Steering torque reaches the drive wheel of a warehouse truck through an open pair of gears, of which this is the smaller. It meshes with a ring gear of 96 teeth, module 3, 20°, 25 mm wide, on an axis 171 mm away. The servo's shaft comes from above with splines to ISO 14, 6 x 23 x 28, 28.5 mm long. They end at a 35 mm shoulder, 2 mm above the ring gear's top face, and the shaft's lower end has an M8 thread. The ring gear turns with 450 Nm, and 1,100 at peak. Make 200 a year.

The centre distance leaves 171 x 2 / 3 - 96 = 18 teeth. That is just above the 17 at which a 20° tooth starts to be undercut.

At peak the teeth carry 1,100 / 0.144 = 7.6 kN. Over the 25 mm in mesh, 7,640 / (25 x 3 x 0.31) is about 330 MPa at the root. Plain structural steel would be at its limit there, so the pinion is 42CrMo4, turned and hobbed, with induction-hardened teeth against wear.

It is 29 mm wide, so it overlaps the ring gear by 2 mm on both sides. It also stands 0.5 past the shaft's end, so a washer there clamps it against the shoulder.

The broached splines leave 9 mm of steel under the tooth roots. Each tooth gap is cut 0.15 mm over its nominal width, for running play.

CAD program (CadQuery, mm):

```python
"""Pinion."""

import math
import cadquery as cq

MODULE, PINION_TEETH, BACKLASH = 3, 18, 0.15
ROOT_R = 1.5  # as the hob leaves the roots
PINION_T = 29
SPLINES, SPLINE_BORE, SPLINE_D, SPLINE_W, SPLINE_R = 6, 23, 28, 6, 0.5  # ISO 14; 56 MPa on the flanks at the peak torque
SIDES = (-1, 1)


def polar(r, angle):
    return r * math.cos(math.radians(angle)), r * math.sin(math.radians(angle))


def collar(bore, d, t, edge=0.5):
    """A ring with its four edges broken."""
    return cq.Workplane("XY").circle(d / 2).circle(bore / 2).extrude(t).faces("|Z").edges().chamfer(edge)


def tooth_gap(teeth, width):
    """One gap of a 20 degree involute wheel; tooth 0 is centred on +x."""
    pitch_r, angle = MODULE * teeth / 2, math.radians(20)
    base, root, tip = pitch_r * math.cos(angle), pitch_r - 1.25 * MODULE, pitch_r + MODULE + 1

    def involute(r):
        a = math.acos(min(base / r, 1))
        return math.tan(a) - a

    def half(r):
        return math.degrees((math.pi * MODULE / 2 + BACKLASH) / (2 * pitch_r) + involute(r) - involute(pitch_r))

    middle = 180 / teeth
    right, left = [[polar(r, middle + s * half(r)) for r in (root, base, (base + tip) / 2, tip)] for s in SIDES]
    return (
        cq.Workplane("XY")
        .moveTo(*right[0])
        .lineTo(*right[1])
        .threePointArc(right[2], right[3])
        .lineTo(*left[3])
        .threePointArc(left[2], left[1])
        .lineTo(*left[0])
        .close()
        .extrude(width)
        .edges("|Z")
        .filter(lambda e: math.hypot(e.Center().x, e.Center().y) < root + 0.01)
        .fillet(ROOT_R)
    )


pinion = collar(SPLINE_BORE, MODULE * (PINION_TEETH + 2), PINION_T)

gap = tooth_gap(PINION_TEETH, PINION_T)
for k in range(PINION_TEETH):
    pinion = pinion.cut(gap.rotate((0, 0, 0), (0, 0, 1), 360 * k / PINION_TEETH))

# each bar cuts two opposite splines
bar = cq.Workplane("XY").rect(SPLINE_D + 0.4, SPLINE_W).extrude(PINION_T).edges("|Z").fillet(SPLINE_R)
for k in range(SPLINES // 2):
    pinion = pinion.cut(bar.rotate((0, 0, 0), (0, 0, 1), 360 * k / SPLINES))

result = pinion
```
